This post carries the saddle of a child's balance bike and sets its height. 20,000 are needed a year.

Datum: upper frame bolt at the lowest setting; x rearward, y up.

- Frame: two M6 bolts, the second at (-13, -40). Wedges, cut to suit the post's thickness, bear on both sides.
- Height: at least 35 mm of rise along the line of the bolts, in steps of 25 mm or less.
- Saddle board: 6 mm plywood, its underside curved to R289 with its lowest point at (38, 66.5). Two 5 x 40 wood screws come down through it, 6.5 and 11.5 degrees forward of that point.
- Tail: a 6 mm curved sheet, outer radius 540 about (218, -455), glued in from the rear. Its front edge lies 21.9 degrees forward of the vertical through that centre.
- 500 N down at x = 83. Outdoor use.

The saddle sits well behind the bolts, so the post must resist tipping. At the highest setting 500 N acts 102 mm behind the middle of the bolt pair: 51 Nm over 42 mm, with the weight itself, is about 1.3 kN on the worse bolt.

The post is birch plywood, routed and varnished except where it is glued. At 18 mm thick it bears on the bolts at about 12 MPa and leaves 6.5 mm of wood on each side of the saddle screws. A 12 mm board would leave 3.5 and risk splitting.

Five 6.5 mm holes stand 21 mm apart on the bolts' own line. The bolts always use holes two pitches apart, so there are three settings, each 20 mm higher than the last.

The top is hollowed to R289, so the board is glued over the post's full length. A 6.4 mm slot follows the tail's curve and leaves room for glue. The screws get 3.5 mm pilot holes, 36 mm deep.

The part in FreeCAD (millimetres):

```python
"""Seat post."""

import FreeCAD as App
import Part
from FreeCAD import Vector
from math import cos, radians, sin

RAKE = 18
EDGE_R = 3
M6_HOLE = 6.5
SEAT_PITCH = 21
SEAT_HOLES = 5
POST_T = 18
POST = [(-48, 85, 0), (-38, 58, 30), (-61, -99, 25), (-17, -111, 25), (35, 11, 100), (66, 75, 0)]
BELLY, BELLY_R = (38, 65.5), 290
COVER_T = 1
BOARD_T = 6
BOARD_R = BELLY_R - COVER_T
POST_SCREWS = (-11.5, -6.5)
POST_SCREW_L = 40
POST_PILOT = 3.5
TAIL_T = 6
TAIL_R = 540
TAIL_TOUCH = 12.5
TAIL_FRONT = 9.4
SLOT_PLAY = 0.4


def outline(corners):
    """A closed outline through corners (x, y, radius), starting at a sharp one."""
    first = last = Vector(*corners[0][:2], 0)
    edges = []
    for i, (x, y, radius) in enumerate(corners[1:], start=1):
        corner = Vector(x, y, 0)
        if not radius:
            edges.append(Part.LineSegment(last, corner).toShape())
            last = corner
            continue
        back = (Vector(*corners[i - 1][:2], 0) - corner).normalize()
        ahead = (Vector(*corners[(i + 1) % len(corners)][:2], 0) - corner).normalize()
        half = back.getAngle(ahead) / 2
        reach = radius * cos(half) / sin(half)
        start = corner + back * reach
        middle = corner + (back + ahead).normalize() * (radius / sin(half) - radius)
        end = corner + ahead * reach
        edges.append(Part.LineSegment(last, start).toShape())
        edges.append(Part.Arc(start, middle, end).toShape())
        last = end
    edges.append(Part.LineSegment(last, first).toShape())
    return Part.Wire(edges)


def under_saddle(angle, depth=0):
    """A point (x, y) on the saddle's underside, or depth above it."""
    r = BELLY_R - depth
    return BELLY[0] + r * sin(radians(angle)), BELLY[1] + BELLY_R - r * cos(radians(angle))


def post_holes():
    return [(-k * SEAT_PITCH * sin(radians(RAKE)), -k * SEAT_PITCH * cos(radians(RAKE))) for k in range(SEAT_HOLES)]


def post_blank():
    """The post with its corners rounded and its top hollowed to the saddle's curve."""
    saddle = Part.makeCylinder(BOARD_R, 2 * POST_T, Vector(BELLY[0], BELLY[1] + BELLY_R, -POST_T))
    blank = Part.Face(outline(POST)).extrude(Vector(0, 0, POST_T))
    return blank.translated(Vector(0, 0, -POST_T / 2)).cut(saddle)


def tail_slot():
    """The post's slot, from its closed end to the saddle."""
    cx, cy = under_saddle(TAIL_TOUCH, depth=-TAIL_R)
    middle = TAIL_R - TAIL_T / 2
    end_r = (TAIL_T + SLOT_PLAY) / 2
    inner = middle - end_r
    outer = middle + end_r
    end = 90 + TAIL_TOUCH
    closed = end + TAIL_FRONT
    half = end + TAIL_FRONT / 2

    def at(r, angle):
        return Vector(cx + r * cos(radians(angle)), cy + r * sin(radians(angle)), -POST_T)

    tip = at(middle, closed) + Vector(-sin(radians(closed)), cos(radians(closed)), 0) * end_r
    wire = Part.Wire([
        Part.Arc(at(outer, end), at(outer, half), at(outer, closed)).toShape(),
        Part.Arc(at(outer, closed), tip, at(inner, closed)).toShape(),
        Part.Arc(at(inner, closed), at(inner, half), at(inner, end)).toShape(),
        Part.LineSegment(at(inner, end), at(outer, end)).toShape(),
    ])
    return Part.Face(wire).extrude(Vector(0, 0, 2 * POST_T))


def screw_pilot(angle):
    """A pilot hole square to the saddle, drilled from the top of the post."""
    depth = POST_SCREW_L - BOARD_T + 2
    x, y = under_saddle(angle, depth=COVER_T - depth)
    into_saddle = Vector(-sin(radians(angle)), cos(radians(angle)), 0)
    # runs on past the hollow top, so that the hole opens cleanly
    return Part.makeCylinder(POST_PILOT / 2, depth + 1, Vector(x, y, 0), into_saddle)


post = post_blank()
# every edge of the two flat sides, except along the saddle
rounded = [
    e
    for f in post.Faces
    if isinstance(f.Surface, Part.Plane) and abs(f.Surface.Axis.z) > 0.99
    for e in f.Edges
    if isinstance(e.Curve, Part.Line) or e.Curve.Radius < BOARD_R - 1
]
post = post.makeFillet(EDGE_R, rounded)
post = post.cut(tail_slot())
for x, y in post_holes():
    post = post.cut(Part.makeCylinder(M6_HOLE / 2, 2 * POST_T, Vector(x, y, -POST_T)))
for a in POST_SCREWS:
    post = post.cut(screw_pilot(a))

result = post
Part.show(result)
```
